A vehicle's side door has window openings cut in its 3 mm aluminium sheet, and one clear pane must close them all from inside. Measured from the middle of the lower opening's bottom edge, that opening spans ±360 mm and is 470 high with 50 mm corners, the upper group fills the same width from 520 to 1,050 mm up, and the door's inner frame leaves room between ±377 mm across and from 47 below to 1,072 above. Rotor wash throws grit and stones at it, a casualty may lie right behind it, and mass counts because the vehicle flies; two are needed a year.

Stones near a casualty rule out anything that splinters. Polycarbonate dents instead of shattering, and at 2 mm this pane weighs 0.748 × 1.09 × 0.002 × 1,200 = 2.0 kg, against about 8 kg for 4 mm glass. Its surface scratches, which I accept on a part that is cheap to cut again.

One plain rectangle covers every opening, so there is a single outline to rout from flat sheet, with no mould. It is 748 mm wide and 1,090 high. That laps the sheet by 14 mm at the sides and 20 mm at top and bottom, for an elastic adhesive bead, and still drops between the frame's tubes. The 50 mm corners follow the openings. There are no screw holes from which cracks could start.

The part in CadQuery (millimetres):

```python
"""Door pane. The middle of the lower opening's bottom edge lies at x = 0, y = 880."""

import cadquery as cq

PANE = 2
WINDOW_W = 720
LOWER_WINDOW = (880, 1350)
UPPER_WINDOW = (1400, 1930)

bottom = LOWER_WINDOW[0] - 20
top = UPPER_WINDOW[1] + 20

result = (
    cq.Workplane("XY", origin=(0, (bottom + top) / 2, 0))
    .rect(WINDOW_W + 2 * 14, top - bottom)
    .extrude(PANE)
    .edges("|Z")
    .fillet(50)
)
```
